This side plate takes up to 700 N m from a robot's shoulder gear and passes it to the upper arm. On the joint's axis its inner face meets a 70 mm hub held by eight M10 screws on a 50 mm circle and two 6 mm dowels on a 56 mm circle, with a fixed drum 142 mm across standing 2 mm away; further out it lies on the arm's root block, 80 mm high, which spans 75 to 128 mm from the axis and has M8 threads at 89 and 115 mm, 26 mm above and below the middle, and two blind dowel holes, 8.05 mm wide and 13 mm deep, at 102 mm, 28 mm above and below the middle. Outside, a round cover of 96 mm with three M4 screws on an 83 mm circle keeps rain off the screw heads, and a key must pass on the axis; 100 a year are wanted.

Four M8 screws alone would slip on the root block at an estimated 247 N m, far below the 700 asked. So two hardened 8 mm dowels share the joint, 56 mm apart and midway between the screws. Without any friction each takes 700 / 0.056 = 12.5 kN, which presses its hole with about 210 MPa. Their holes are blind, 8 mm deep, so the dowels cannot work out.

The plate is 12 mm of 6061-T6, milled from a block. It follows the drum at a radius of 71 mm and narrows to 84 mm at the root. Across the first pair of screw holes the peak torque bends it with about 70 MPa.

A recess 2 mm deep centres the hub. The M8 heads are countersunk flush on the outside. An 11 mm hole on the axis lets the key through, and three M4 threads hold the cover.

The model, in CadQuery:

```python
"""Drive cheek 40. z is the joint's axis and x runs toward the root; the inner face lies at z = -47 and looks toward +z."""

import math
import cadquery as cq

LEAD_IN = 0.5  # chamfer on every turned edge and bore mouth
CLEAR = {3: 3.4, 4: 4.5, 5: 5.5, 6: 6.6, 8: 9, 10: 11, 12: 13}  # ISO 273
FLAT_HEAD = 2.24  # ISO 10642: head over thread diameter
CHEEK_BEARING = (70, 90, 10)
SIZE_40 = dict(bolts=(50, 10), dowels=(56, 6), drum=142, fork=47, bearing=CHEEK_BEARING, cover=(96, 70, 15), root_screws=(89, 115))
CUP_SCREWS = 8
HUB_SUNK = 2
HUB_BORE = 11
CHEEK_T = 12
CHEEK_H = 84
ROOT_END = 128
ROOT_SCREWS_Y = 26
ROOT_DOWEL = (8, 20)
ROOT_DOWELS_Y = 28
ROOT_DOWEL_SEAT = 8


def polar(r, angle):
    return r * math.cos(math.radians(angle)), r * math.sin(math.radians(angle))


def mid(span):
    return (span[0] + span[1]) / 2


def cheek(gear):
    """One plate of a link's fork, with the countersunk holes for the root's screws."""
    waist, radius = 30, gear["drum"] / 2
    rise = CHEEK_H / 2 + waist
    flare = math.sqrt((radius + waist) ** 2 - rise ** 2) + 22
    # direction from the drum's axis to the point where the straight flank leaves it
    lean = math.degrees(math.atan2(rise, flare) + math.acos((radius + waist) / math.hypot(flare, rise)))

    def on_waist(angle, way):
        x, y = polar(waist, angle)
        return flare - x, way * (rise - y)

    x, y = polar(radius, lean)
    first, last = gear["root_screws"]
    return (
        cq.Workplane("XY", origin=(0, 0, -gear["fork"] - CHEEK_T))
        .moveTo(x, y)
        .threePointArc((-radius, 0), (x, -y))
        .lineTo(*on_waist(lean, -1))
        .threePointArc(on_waist((lean + 90) / 2, -1), (flare, -CHEEK_H / 2))
        .lineTo(ROOT_END, -CHEEK_H / 2)
        .lineTo(ROOT_END, CHEEK_H / 2)
        .lineTo(flare, CHEEK_H / 2)
        .threePointArc(on_waist((lean + 90) / 2, 1), on_waist(lean, 1))
        .close()
        .extrude(CHEEK_T)
        .edges("|Z and >X")
        .fillet(4)
        .faces("<Z")
        .workplane(origin=(mid(gear["root_screws"]), 0, 0))
        .rarray(last - first, 2 * ROOT_SCREWS_Y, 2, 2)
        .cskHole(CLEAR[8], FLAT_HEAD * 8, 90)
    )


gear = SIZE_40

# the hub's seat
plate = (
    cheek(gear)
    .faces(">Z")
    .workplane(origin=(0, 0, 0))
    .circle((gear["bearing"][0] + 0.1) / 2)
    .cutBlind(-HUB_SUNK)
    .edges(cq.selectors.NearestToPointSelector((0, 0, -gear["fork"])))
    .chamfer(LEAD_IN)
)

# For the screws and the two dowels that join cheek, hub and flexspline; the dowels' holes are reamed together.
plate = (
    plate.faces(">Z")
    .workplane(origin=(0, 0, 0))
    .polarArray(gear["bolts"][0] / 2, 0, 360, CUP_SCREWS)
    .hole(gear["bolts"][1] + 0.5)
    .faces(">Z")
    .workplane(origin=(0, 0, 0))
    .polarArray(gear["dowels"][0] / 2, 180 / CUP_SCREWS, 360, 2)
    .hole(gear["dowels"][1])
)

# In blind holes between the drive cheek and the root block, whose screws alone slip at 247 N m.
# The shoulder's peak of 700 N m, with no help from friction, asks 12.5 kN of each and presses its holes with 210 MPa.
plate = (
    plate.faces(">Z")
    .workplane(origin=(mid(gear["root_screws"]), 0, 0))
    .pushPoints([(0, -ROOT_DOWELS_Y), (0, ROOT_DOWELS_Y)])
    .cskHole(ROOT_DOWEL[0], ROOT_DOWEL[0] + 2 * LEAD_IN, 90, depth=ROOT_DOWEL_SEAT)
)

# the way to the wave generator's screw
plate = plate.faces(">Z").workplane(origin=(0, 0, 0)).hole(HUB_BORE)

# M4 threads for the cover's screws
plate = (
    plate.faces(">Z")
    .workplane(origin=(0, 0, 0))
    .polarArray(mid(gear["cover"]) / 2, 0, 360, 3)
    .hole(4)
)

result = plate
```
